- Visible right flank of a white toy robot for dogs. It joins the floor plate to the roof.
- Datum: ground under the middle of the robot; x forward, y left, z up, mm.
- Floor plate: 2.9 mm screws from below at (−98, −60), (−25, −60), (68, −60), seats at z 76.
- Roof: screws from above at (−78, −41.5), (18, −29.4), seats at z 202.
- Black panels, 2.4 thick, lie flush along the upper edge. The front one is also screwed from behind, at (88, −33, 175).
- The rear panel overlaps to y −54.
- The rear black panel on top is a lid, hinged at x −96, z 214.8. As it opens, its heel, the edge behind the hinge, swings down inside the tail.
- Track below: top at z 68, outer side at y −73.
- Infrared panes, 1.2 thick: 44 × 11 at x 103, z 89.5; 20 × 15 at x −74.5, z 89. Behind each is a sensor with screws 22 apart.
- Speaker, 28 across, at x 40, z 172.
- Paws on the roof: 111 N on this side.
- Carton: y −87 at most.
- 10,000 yearly.

The flank is seen and knocked, so it is white ABS from a polished cavity, with a 2.4 mm wall. Colour comes from the plastic.

Along the upper edge a 1 mm white rim frames the black panels, which lie on a ledge 5 mm wide. At the tail the wall is 3 mm and is halved, so that the rear panel laps over it.

Five lugs take the screws from floor plate and roof, and a channel behind the front edge takes the front panel's screw. Lugs, sensor bosses and speaker seat taper inward across the robot, the way the core leaves.

The sill stays above the track and carries a rounded lip, which swells to a flare over the front wheel. A groove inside keeps the lip's wall near 2.2 mm, since a solid lip would sink on the polished face. Each pane sits in a recess. Seven slanted slots, 1.1 mm wide, let the speaker's sound out.

CAD program (CadQuery, mm):

```python
"""Right shell."""

import math
import cadquery as cq

WALL, THIN = 2.4, 2.0
DRAFT, LEAST_DRAFT = 1.0, 0.6
SEAM = 0.2  # gap between two panels
BOSS_D = 6.4
PILOT_D = 2.3
CLEAR_D = 3.2
SMALL_BOSS_D = 4.4
SMALL_PILOT_D = 1.6
SMALL_DEEP = 5.4
ARCH = [(-135, 217, 59, 23, 69), (-66, 219, 59, 21, 68), (-6, 222, 48, 21, 59), (66, 212, 18, 22, 62),
        (111, 216, 43, 23, 57), (111, 173, 55, 31, 71), (150, 95, 65, 1, 66), (148, 38, 65, 3, 66)]
CROWN_R = 520  # the band's curve from side to side
LAND, LEDGE, LEDGE_T = 1.0, 5.0, 2.0  # white rim beside the band, and the ledge that the band lies on
FLANK_X, FLANK_Z = (-130, 160), (50, 230)  # control net of the flank's half width, rear to front and sill to roof
FLANK = [(71, 77, 67, 82, 62), (68, 72, 74, 78, 63), (64, 68, 61, 72, 55), (70, 67, 49, 64, 51)]
SPOILER = [(-100, 228), (-113, 195)]
TAIL = [SPOILER[1], (-103, 185), (-94, 173), (-91, 157), (-93, 132), (-98, 108), (-105, 87), (-112, 76), (-113, 66)]
TAIL_BOW, TAIL_HALF, TAIL_T = 4, 66, 3.0  # the tail bulges so far between the flanks
REAR_HALF, LAP = 54, 2  # rear panel and its half lap
SILL_Z = 71
CHIN_Z = 59.5
WHEEL_ARCH, ARCH_END_SLOPE = [(96, SILL_Z), (116, 68.5), (131, CHIN_Z)], 48
LIP = [(2.5, 6), (2.5, 6), (2.5, 6), (3.5, 7), (11, 11), (4.5, 4)]  # control rows of the sill's lip and fender flare, from the middle axle to the arch's end: how proud, how high
LIP_STEP, LIP_WALL = 10, 2.2  # pitch of the lip's sections, and its wall round the groove inside
VENT_AT, VENT_D, VENT_SLANT, VENT_PITCH, VENT_SLOT, VENT_SLOTS = (40, 174), 20, 33, 2.9, 1.1, 7
OBLONG_AT, OBLONG = (103, 89.5), (44, 11)
SQUARE_AT, SQUARE = (-74.5, 89), (20, 15)
PANE_T = 1.2
SPEAKER_D = 28
SPEAKER_Y = 57.5
SPEAKER_Z = 172
DECK_Z = SILL_Z
FACE_TOP = (88, 33, 175)
FACE_TAB, FACE_TAB_Y = (9, 11), (29, 58)  # channel for the front panel's upper screw: depth and height, and its two ends
LOW_LUGS, TOP_LUGS, TOP_LUG_Z = [(-98, 60), (-25, 60), (68, 60)], [(-78, 41.5), (18, 29.4)], 193
LUG_W, LUG_H, LUG_POCKET, HEAD_SUNK = 6.8, 9, 3.6, 2.6
HINGE_X = -96
SENSOR_HOLES_APART = 22
HOOD = (15.6, 7.6)
HOOD_LONG = 9
HOOD_FLANGE = 1.2
HOOD_GAP = 0.8
UP, AHEAD, BACK, LEFT, RIGHT = (cq.Vector(*v) for v in ((0, 0, 1), (1, 0, 0), (-1, 0, 0), (0, 1, 0), (0, -1, 0)))


def lean(length, draft=DRAFT):
    return length * math.tan(math.radians(draft))


def post(tip, way, d, length, draft=DRAFT):
    """A drafted boss, d across at its tip, that widens along way into its wall."""
    return cq.Solid.makeCone(d / 2, d / 2 + lean(length, draft), length, tip, way)


def pin(start, way, d, length):
    return cq.Solid.makeCylinder(d / 2, length, start, way)


def pilot(mouth, way, d, deep):
    """A cored hole that is d across 3 mm inside its mouth."""
    return cq.Solid.makeCone(d / 2 + lean(3, LEAST_DRAFT), d / 2 + lean(3 - deep, LEAST_DRAFT), deep, mouth, way)


def block(x, y, z):
    """A box between two values on each axis."""
    return cq.Solid.makeBox(*(abs(b - a) for a, b in (x, y, z)), cq.Vector(min(x), min(y), min(z)))


def tapered(x, y, z, way, draft=DRAFT):
    """A box with draft: it has these sizes at its root and narrows along way."""
    spans = [sorted(span) for span in (x, y, z)]
    way = way.toTuple()
    k = max(range(3), key=lambda i: abs(way[i]))
    root, tip = spans[k] if way[k] > 0 else spans[k][::-1]
    rims = []
    for level, less in ((root, 0), (tip, lean(abs(tip - root), draft))):
        (a0, a1), (b0, b1) = ((lo + less, hi - less) for i, (lo, hi) in enumerate(spans) if i != k)
        corners = [cq.Vector(*p[:k], level, *p[k:]) for p in ((a0, b0), (a1, b0), (a1, b1), (a0, b1))]
        rims.append(cq.Wire.makePolygon(corners, close=True))
    return cq.Solid.makeLoft(rims, True)


def about(centre, size):
    return centre - size / 2, centre + size / 2


def closed(curve, corners):
    """A closed wire of a curve and the straight lines through corners."""
    return cq.Wire.assembleEdges([curve, *(cq.Edge.makeLine(a, b) for a, b in zip(corners, corners[1:]))])


def blend(rows, t):
    """The row at t, from 0 to 1, of a Bezier curve with these control rows."""
    while len(rows) > 1:
        rows = [[a + (b - a) * t for a, b in zip(p, q)] for p, q in zip(rows, rows[1:])]
    return rows[0]


def station(t):
    """The plane across the arch at t (x to the left, y outward, origin level with the band's edges), and its row's three widths."""
    x, z, *widths = blend(ARCH, t)
    dx, dz = blend([(q[0] - p[0], q[1] - p[1]) for p, q in zip(ARCH, ARCH[1:])], t)
    return cq.Plane(origin=(x, 0, z), xDir=(0, 1, 0), normal=(dx, 0, dz)), *widths


def crown(y, half):
    return (half**2 - y**2) / (2 * CROWN_R)


def ridge(t):
    plane, half, *_ = station(t)
    return plane.toWorldCoords((0, crown(0, half)))


def along(x):
    """The t at which the band's middle line reaches this x."""
    low, high = 0.0, 1.0
    for _ in range(30):
        t = (low + high) / 2
        low, high = (t, high) if ridge(t).x < x else (low, t)
    return t


def shoulder(half, depth, crease, inset):
    """The shoulder facet in a station's plane, inset deep: where it starts and its direction down to the crease."""
    way = cq.Vector(crease - half, -depth, 0).normalized()
    return cq.Vector(half, 0, 0) + cq.Vector(way.y, -way.x, 0) * inset, way, math.hypot(crease - half, depth) + 12


def over_shoulder(inset, reach=130):
    """All that lies outside the left shoulder and its ledge: at their faces (inset 0), or so deep in their walls."""
    sections = []
    for k in range(21):
        plane, half, depth, crease = station(k / 20)
        start, way, long = shoulder(half, depth, crease, inset)
        end, rim, tip = start + way * long, half - LAND, half - LAND - LEDGE
        seat = crown(rim, half) - WALL - 0.08
        if inset:
            level = seat - LEDGE_T * inset / WALL
            knee = start + way * ((level - start.y) / way.y)
            corners = [(-5, level + lean(knee.x + 5)), (knee.x, level)]
        else:
            corners = [(-5, -9), (tip, -9), (tip, seat - lean(LEDGE)), (rim, seat), (rim, crown(rim, half)), (half, 0)]
        corners += [(end.x, end.y), (100, end.y), (100, reach), (-5, reach)]
        sections.append(cq.Wire.makePolygon([plane.toWorldCoords(p) for p in corners], close=True))
    return cq.Solid.makeLoft(sections)


def flank_y(x, z):
    """The body's half width."""
    row = blend(FLANK, (z - FLANK_Z[0]) / (FLANK_Z[1] - FLANK_Z[0]))
    return blend([[y] for y in row], (x - FLANK_X[0]) / (FLANK_X[1] - FLANK_X[0]))[0]


def flank(inset):
    """The left half of the body, out to its flank or to inset under it."""
    sections = []
    for k in range(5):
        row, z = blend(FLANK, k / 4), FLANK_Z[0] + (FLANK_Z[1] - FLANK_Z[0]) * k / 4
        poles = [cq.Vector(FLANK_X[0] + (FLANK_X[1] - FLANK_X[0]) * i / 4, y - inset, z) for i, y in enumerate(row)]
        corners = [poles[-1], cq.Vector(FLANK_X[1], 4 - inset, z), cq.Vector(FLANK_X[0], 4 - inset, z), poles[0]]
        sections.append(closed(cq.Edge.makeBezier(poles), corners))
    return cq.Solid.makeLoft(sections)


def flank_plane(x, z):
    """The plane that touches the left flank there; its z points outward."""
    slope_x, slope_z = flank_y(x + 0.5, z) - flank_y(x - 0.5, z), flank_y(x, z + 0.5) - flank_y(x, z - 0.5)
    return cq.Plane(origin=(x, flank_y(x, z), z), xDir=(-1, -slope_x, 0), normal=(-slope_x, 1, -slope_z))


def behind_tail(inset, half=90, straight=False):
    """All that lies behind the hollowed tail, or behind a face inset further forward; straight leaves out the bulge."""
    sections = []
    for y in (-half, 0, half):
        shift = inset + TAIL_BOW * (((half if straight else y) / TAIL_HALF) ** 2 - 1)
        corners = [TAIL[-1], (TAIL[-1][0], 30), (-190, 30), (-190, 260), (SPOILER[0][0], 260), *SPOILER]
        tail, corners = ([cq.Vector(px + shift, y, pz) for px, pz in points] for points in (TAIL, corners))
        sections.append(closed(cq.Edge.makeSpline(tail), corners))
    return cq.Solid.makeLoft(sections)


def sill_line():
    slope = math.radians(ARCH_END_SLOPE)
    points = [cq.Vector(x, 0, z) for x, z in WHEEL_ARCH]
    return cq.Edge.makeSpline(points, tangents=[AHEAD, cq.Vector(math.cos(slope), 0, -math.sin(slope))])


def under_sill():
    corners = [WHEEL_ARCH[-1], (170, CHIN_Z), (170, 20), (-150, 20), (-150, SILL_Z), WHEEL_ARCH[0]]
    outline = closed(sill_line(), [cq.Vector(x, 0, z) for x, z in corners])
    return cq.Solid.extrudeLinear(outline, [], cq.Vector(0, 105, 0)).translate(cq.Vector(0, -10, 0))


def sill_lip(inset=0.0):
    """The rounded lip along the left sill, which swells to a fender flare over the front wheel; or the groove, inset deep under its face, that keeps its wall even."""
    arch = sill_line()
    line = [(cq.Vector(x, 0, SILL_Z), AHEAD) for x in range(WHEEL_ARCH[0][0], FLANK_X[0], -LIP_STEP)[::-1]]
    line += [(arch.positionAt(f), arch.tangentAt(f)) for f in (0.3, 0.6, 0.85, 1)]
    line.append((arch.positionAt(1) + arch.tangentAt(1) * LIP_STEP, arch.tangentAt(1)))
    sections = []
    for at, way in line[2:-2] if inset else line:
        out, high = blend(LIP, min(max(at.x / WHEEL_ARCH[-1][0], 0), 1))
        root, nose = -1 - 1.2 * inset, (out + 0.25 - 0.7 * inset) / 0.75
        poles = []
        for proud, up in ((root, 0.9 * inset - 0.4), (nose, 0.6 * inset + 0.6), (nose, 0.6 * high - 0.3 * inset), (root, high + 0.5 - 1.2 * inset)):
            point = at + way.cross(LEFT) * up
            poles.append(point + LEFT * (flank_y(point.x, point.z) + proud))
        sections.append(closed(cq.Edge.makeBezier(poles), [poles[-1], poles[0]]))
    return cq.Solid.makeLoft(sections)


def half_body(inset):
    """The left half of the body's skin, or what lies inset deep under it."""
    body = cq.Workplane(obj=flank(inset)).cut(over_shoulder(inset))
    if not inset:
        body = body.union(sill_lip())
    return body.cut(behind_tail(TAIL_T * inset / WALL))


def lugs():
    """x, y and height of the underside of each screw lug of the left shell."""
    return [(x, y, DECK_Z + HEAD_SUNK + WALL) for x, y in LOW_LUGS] + [(x, y, TOP_LUG_Z) for x, y in TOP_LUGS]


def lug_pocket(x, y, z):
    return tapered(about(x, LUG_POCKET), (y + 3, 80), (z - 1, z + LUG_H - 1.8), UP)


def lug_pilot(x, y, z, d=PILOT_D):
    return pilot(cq.Vector(x, y, z - 1), UP, d, LUG_H + 2)


def side_panes(less):
    """The openings for the two windows in the left flank, which are black to the eye and clear to infrared."""
    oblong, square = (cq.Workplane(flank_plane(*at)).workplane(offset=-PANE_T) for at in (OBLONG_AT, SQUARE_AT))
    corners = cq.Sketch().rect(SQUARE[0] - 2 * less, SQUARE[1] - 2 * less).vertices().fillet(1 - less)
    return [
        (OBLONG_AT, oblong.slot2D(OBLONG[0] - 2 * less, OBLONG[1] - 2 * less).extrude(4)),
        (SQUARE_AT, square.placeSketch(corners).extrude(4)),
    ]


def flank_sensor(x, z):
    """The middle of a flank sensor's board, on its face; the hood ends just short of the pane."""
    return cq.Vector(x, flank_y(x, z) - PANE_T - HOOD_GAP - HOOD_LONG, z)


def sensor_boss(tip, way, length):
    """A boss for a sensor board with its hood, and its pilot hole."""
    return post(tip, way, SMALL_BOSS_D, length), pilot(tip, way, SMALL_PILOT_D, SMALL_DEEP + 0.5)


def face_tab():
    """A channel on the left shell, to which the front panel's upper boss is screwed from behind."""
    (x, y, z), (deep, high) = FACE_TOP, FACE_TAB
    root = lean(FACE_TAB_Y[1] - y, LEAST_DRAFT)
    tab = cq.Workplane(obj=tapered((x - WALL - root, x + root), FACE_TAB_Y, about(z, high), RIGHT, LEAST_DRAFT))
    for edge in about(z, high):
        tab = tab.union(tapered((x - deep, x + root), FACE_TAB_Y, (edge, edge + math.copysign(THIN, z - edge)), RIGHT, LEAST_DRAFT))
    slot = cq.Workplane(cq.Plane(origin=(x + 1, y - 10 + CLEAR_D / 2, z), xDir=LEFT, normal=BACK)).slot2D(20, CLEAR_D).extrude(WALL + 2)
    return tab.cut(slot)


def vent_slots():
    vent = cq.Workplane("XZ", origin=(VENT_AT[0], 70, VENT_AT[1])).transformed(rotate=(0, 0, VENT_SLANT))
    for k in range(VENT_SLOTS):
        off = (k - (VENT_SLOTS - 1) / 2) * VENT_PITCH
        length = 2 * math.sqrt((VENT_D / 2) ** 2 - (abs(off) + VENT_SLOT / 2) ** 2)
        vent = vent.pushPoints([(0, off)]).slot2D(length, VENT_SLOT)
    return vent.extrude(13)


def make_fittings():
    fittings = cq.Workplane()
    for x, y, z in lugs():
        root = 2 * lean(72 - y, LEAST_DRAFT)
        lug = tapered(about(x, LUG_W + root), (y - BOSS_D / 2, 72), about(z + LUG_H / 2, LUG_H - 0.1 + root), RIGHT, LEAST_DRAFT)
        fittings = fittings.union(lug).cut(lug_pocket(x, y, z)).cut(lug_pilot(x, y, z))
    for at in (OBLONG_AT, SQUARE_AT):
        for dx in about(0, SENSOR_HOLES_APART):
            boss, hole = sensor_boss(flank_sensor(*at) + cq.Vector(dx, HOOD_FLANGE, 0), LEFT, 14)
            fittings = fittings.union(boss).cut(hole)
    fittings = fittings.union(face_tab())
    seat = cq.Vector(VENT_AT[0], SPEAKER_Y, SPEAKER_Z)
    return (
        fittings.union(post(seat + RIGHT * 2, LEFT, SPEAKER_D + 2.8, 14))
        .cut(pin(seat, RIGHT, SPEAKER_D + 0.3, 3))
        .cut(cq.Solid.makeCone(SPEAKER_D / 2 - 0.8, SPEAKER_D / 2 - 1.1, 14, seat, LEFT))
        .intersect(half_body(WALL * 0.7))
    )


def make_left_shell():
    hollow = cq.Workplane().newObject([half_body(WALL).val(), under_sill(), sill_lip(LIP_WALL)])
    heel_room = (
        cq.Workplane(obj=behind_tail(12, station(along(HINGE_X))[1] - LAND + 0.3, True))
        .cut(behind_tail(TAIL_T - 0.3))
        .intersect(block((-130, 0), (0, 90), (207, 240)))
    )
    shell = (
        half_body(0)
        .cut(hollow)
        .cut(behind_tail(TAIL_T / 2, REAR_HALF + SEAM, True))  # half lap for the rear panel
        .cut(block((-130, -85), (-10, REAR_HALF - LAP), (40, 240)))
        .cut(heel_room)  # room for the lid's heel
        .union(make_fittings())
        .cut(vent_slots())
    )
    for (x, z), pane in side_panes(-0.1):
        hood = cq.Workplane("XZ", origin=(x, 75, z)).slot2D(HOOD[0] + 0.3, HOOD[1] + 0.3).extrude(10)
        shell = shell.cut(pane).cut(hood)
    return shell


result = make_left_shell().mirror("XZ")
```
